In a robot vacuum cleaner, air and dirt cross from a floating brush deck into a fixed bin. This part closes the gap between them.

- Deck side: flat flange around an opening 34 mm wide, height 21 to 40 mm above the floor, corners 3 mm.
- Bin side: smooth plastic wall, 3.5 mm from the flange, with an inlet 31 mm wide, height 25 to 41 mm.
- The deck's flange moves about 3 mm down and 9 mm up, tilting as it rises. A small leak is allowed at the upper end, which only sills and thick carpet cause.
- It may push on the bin with no more than 2 N, so that the deck still follows the floor.
- Up to 5000 Pa suction; dust, grit and hair pass through.
- The bin slides in and out against it.
- 100,000 pieces a year.

The seal must follow movement with little force, so it is a thin lip that bends, not a block that is squeezed. Soft EPDM of 30 Shore A, pressed in a mould, gives the lip and its foot in one piece.

The foot is a frame 2 mm wide and 1.2 mm thick, bonded round the opening. From it a 0.9 mm lip flares outward by 2.6 mm, to a free height of 4.8 mm. The wall bends it back by about 1.3 mm, with an estimated 1 N, still to be tested. Suction presses the lip on as well: at the full 5000 Pa the wall takes about 1 N more, which uses up the 2 N allowed. The test must therefore include suction; a 0.8 mm lip would take off about 0.3 N. The outward flare lets it slide on the wall and spreads it around the inlet as the deck moves.

At full lift the tilt opens the gap at the top to about 5 mm, just past the lip's free height, so it leaks a little there, as allowed. A taller lip would press harder in normal running. The mould parts at the lip's tip.

CAD program (build123d, mm):

```python
"""Throat seal. A flared lip of soft rubber, 30 Shore A, drawn free: the bin bends it by 1.3 with about 1 N, so the deck floats on it. Here y is the height above the floor, and z runs from the deck's flange toward the bin."""

import math
from build123d import *

DRAFT = 0.6  # degrees
THROAT_X = 17
THROAT_Z = (21, 40)
SEAL_BASE, SEAL_FLARE, SEAL_H, SEAL_LIP = (2, 1.2), 2.6, 4.8, 0.9
CUT = Mode.SUBTRACT


def oblong(x0, x1, y0, y1, r=0):
    with BuildSketch() as sketch:
        with Locations(((x0 + x1) / 2, (y0 + y1) / 2)):
            RectangleRounded(abs(x1 - x0), abs(y1 - y0), r) if r else Rectangle(abs(x1 - x0), abs(y1 - y0))
    return sketch.sketch


def prism(sketch, z0, z1, on=Plane.XY, draft=DRAFT):
    """The sketch drawn from z0 to z1. It narrows on the way by the draft (or widens, if that is negative), which a wall of 3 or less goes without."""
    solids = []
    for face in sketch.faces():
        solid = Solid.extrude(face, (0, 0, z1 - z0))
        if abs(draft) > DRAFT or draft and abs(z1 - z0) > 3.01:
            solid = solid.draft([f for f in solid.faces() if abs(f.normal_at().Z) < 0.5], Plane.XY, draft if z1 > z0 else -draft)
        solids.append(solid.moved(on.offset(z0).location))
    return Part(Compound(solids).wrapped)


def draw(sketch, z0, z1, mode=Mode.ADD, on=Plane.XY, draft=DRAFT):
    add(prism(sketch, z0, z1, on, draft), mode=mode)


def throat_rim(grow):
    return oblong(-THROAT_X - grow, THROAT_X + grow, THROAT_Z[0] - grow, THROAT_Z[1] + grow, 3 + grow)


wide, base = SEAL_BASE
flare = math.degrees(math.atan(SEAL_FLARE / (SEAL_H - base)))
with BuildPart() as seal:
    draw(throat_rim(wide), 0, base)
    draw(throat_rim(wide + SEAL_FLARE), SEAL_H, base, draft=flare)
    draw(throat_rim(wide + SEAL_FLARE - SEAL_LIP / math.cos(math.radians(flare))), SEAL_H, base, CUT, draft=flare)
    draw(throat_rim(0), 0, base, CUT)

result = seal.part
```
